A plastic wiring duct, 25 mm wide with a 1.5 mm back, runs up behind a column and must stand 50 mm off its face. Four M5 screws pass through the duct's back into nuts in the column's 10 mm wide slot, and a part is needed round each screw to hold that distance. The duct with its cables weighs about 2 kg, and the frame shakes as it rolls indoors. With four screws on each of two columns, that makes 160 parts a year.

Each part carries only about 5 N of weight and the clamping of a lightly tightened M5 screw, so a plain sleeve is enough. Its length of 50 mm is the distance asked for.

The outside diameter has one real condition: it must not drop into the 10 mm slot. At 12 mm it rests on both lips, though only 1 mm on each side, and it still fits well inside the duct's 25 mm back. The bore of 6 mm passes the M5 screw with half a millimetre all round, which keeps the sleeve nearly central on the slot.

Thick-walled 6061 tube already has both diameters, so the only cut is the saw's. Tumbling removes the burrs that would tilt it, and indoors the bare aluminium needs no coating.

The part in OpenSCAD (millimetres):

```openscad
// Duct standoff.

$fn = 96;

profile = 60;
half = profile / 2;
duct_x = -80;

duct_standoff_bore = 6;
duct_standoff_d = 12;
duct_standoff_long = -duct_x - half;

eps = 0.01;

difference() {
    cylinder(d = duct_standoff_d, h = duct_standoff_long);
    translate([0, 0, -eps])
        cylinder(d = duct_standoff_bore, h = duct_standoff_long + 2 * eps);
}
```
